Design the foot that carries a robot's camera head on its column. Zero is the column's flat top; the head pans about an upright axis.

- Below: four M5 threads at 106 × 86 mm, centred on the axis, the 106 running across.
- Above: the pan post's flange, 48 mm across, rests at height 35. It has a 20 mm spigot, 4 mm long, and three M4 threads on a 38 mm circle that can only be reached from underneath. The turning head starts at height 37.
- Two leads come up through an 18 mm hole 31 mm behind the axis and go on through the post. Half a turn of each must lie loose under it, in a space about 62 mm across and 20 high.

Someone may lean on the head with 100 N, 150 mm up. It is seen from all sides. 50 a year.

The leads decide the shape: the foot has to be a box, open below, with the post on its lid.

It is milled from a block of 6061-T6 and painted. At 50 a year that needs no casting pattern, and the post's seat comes out true to the base.

The neck is 92 × 84 mm and 35 high. A pocket of 84 × 76 mm, 28 deep, leaves 4 mm walls and a 7 mm lid. Its 10 mm corner radii suit a 20 mm cutter. It ends 38 mm behind the axis, but the leads' hole reaches 31 + 9 = 40 mm, so the rear wall's lower edge hangs 2 mm over the hole. Left sharp, it could chafe the leads, so the pocket's mouth is rounded by 1 mm all round. The lid has a 20.06 mm bore that centres the post, and three holes for M4 screws put in through the pocket before the foot is mounted.

The base plate, 124 × 104 × 8 mm, stands out round the neck, so the four M5 screws go in from above. Leaning makes 15 N m, or 15 / 0.086 / 2 = 87 N on each of two screws.

The part in build123d (millimetres):

```python
"""Head foot."""

import math
from collections import namedtuple
from build123d import *

PITCH = {2: 0.4, 2.5: 0.45, 3: 0.5, 4: 0.7, 5: 0.8, 6: 1, 8: 1.25}
CLEAR = {2: 2.4, 2.5: 2.9, 3: 3.4, 4: 4.5, 5: 5.5, 6: 6.6, 8: 9}
UP = (0, 0, 1)
DOWN = (0, 0, -1)
Bore = namedtuple("Bore", "at along d depth thread sink reamed fine", defaults=(0, 0, False, 0))  # fine: the pitch of a fine thread


def sin(degrees):
    return math.sin(math.radians(degrees))


def cos(degrees):
    return math.cos(math.radians(degrees))


def circle_of(radius, count, first=0):
    return [(radius * cos(first + 360 * k / count), radius * sin(first + 360 * k / count)) for k in range(count)]


def grid(xs, ys):
    return [(x, y) for x in xs for y in ys]


def both(value):
    return (-value, value)


def pitch_of(hole):
    return hole.fine or PITCH[hole.d]


def outline(points, plane=Plane.XY):
    """A face through corners (u, v) or (u, v, radius)."""
    if sum(a[0] * b[1] - a[1] * b[0] for a, b in zip(points, [*points[1:], points[0]])) < 0:
        points = points[::-1]
    corners, edges, ends, arcs = [Vector(p[0], p[1]) for p in points], [], [], []
    for k, (p, corner) in enumerate(zip(points, corners)):
        a, b = (corners[k - 1] - corner).normalized(), (corners[(k + 1) % len(points)] - corner).normalized()
        radius, half = p[2] if len(p) > 2 else 0, a.get_angle(b) / 2
        reach = radius * cos(half) / sin(half)
        ends.append((corner + a * reach, corner + b * reach))
        arcs.append([Edge.make_three_point_arc(ends[-1][0], corner + (a + b).normalized() * (radius / sin(half) - radius), ends[-1][1])] if radius else [])
    for k, arc in enumerate(arcs):
        edges += [Edge.make_line(ends[k - 1][1], ends[k][0]), *arc] if (ends[k - 1][1] - ends[k][0]).length > 1e-6 else arc
    return plane * Face(Wire(edges))


def pin(at, along, d, length, mode=Mode.ADD):
    add(Solid.make_cylinder(d / 2, length, Plane(at, z_dir=along)), mode=mode)


def drill(holes):
    """Cuts holes: a thread at its major diameter, a countersink, and the drill's point."""
    tools = []
    for h in holes:
        r, core = h.d / 2, (h.d - pitch_of(h)) / 2 if h.thread else h.d / 2
        mouth = [(h.sink / 2, 0), (r, h.sink / 2 - r)] if h.sink else []
        thread = [(r, h.thread), (core, h.thread)] if h.thread else []
        profile = [(0, -0.3), (max(r, h.sink / 2), -0.3), *mouth, *thread, (core, h.depth), (0, h.depth + 0.6 * core)]
        tools.append(Plane(h.at, z_dir=h.along) * Solid.revolve(outline(profile, Plane.XZ), 360, Axis.Z))
    add(tools, mode=Mode.SUBTRACT)


def inset(plan, by):
    """A clockwise outline (x, y, radius), moved inward."""
    moved = []
    for before, p, after in zip([plan[-1], *plan], plan, [*plan[1:], plan[0]]):
        a, b = (Vector(v[0] - u[0], v[1] - u[1]).normalized() for u, v in ((before, p), (p, after)))
        shift = Vector(a.Y + b.Y, -a.X - b.X) * (by / (1 + a.dot(b)))
        moved.append((p[0] + shift.X, p[1] + shift.Y, p[2] + math.copysign(1, a.cross(b).Z) * by if len(p) > 2 and p[2] else 0))
    return moved


def rounded_rect(half_x, half_y, radius):
    return [(x, y, radius) for x, y in ((half_x, half_y), (half_x, -half_y), (-half_x, -half_y), (-half_x, half_y))]


HEAD_BOLTS = grid(both(53), both(43))
COLUMN_TOP = 1395
HEAD_FOOT, NECK, NECK_TOP, HEAD_FOOT_T = (62, 52, 10), (46, 42, 14), 1430, 8
POST_SCREWS = circle_of(19, 3, 30)


def head_foot_holes():
    top = NECK_TOP - COLUMN_TOP
    return [Bore((x, y, 0), UP, CLEAR[5], HEAD_FOOT_T + 0.5) for x, y in HEAD_BOLTS] + [Bore((x, y, top), DOWN, CLEAR[4], 8) for x, y in POST_SCREWS]


HEAD_FOOT_ROOM = (inset(rounded_rect(*NECK), 4), NECK_TOP - COLUMN_TOP - 7)

with BuildPart() as foot:
    extrude(outline(rounded_rect(*HEAD_FOOT)), HEAD_FOOT_T)
    extrude(outline(rounded_rect(*NECK)), NECK_TOP - COLUMN_TOP)
    extrude(outline(HEAD_FOOT_ROOM[0]), HEAD_FOOT_ROOM[1], mode=Mode.SUBTRACT)
    mouth = [e for e in foot.edges().group_by(Axis.Z)[0] if abs(e.center().X) < NECK[0] and abs(e.center().Y) < NECK[1]]
    fillet(mouth, 1)  # its rear edge hangs over the leads' hole
    pin((0, 0, NECK_TOP - COLUMN_TOP), DOWN, 20.06, 8, Mode.SUBTRACT)
    drill(head_foot_holes())

result = foot.part
```
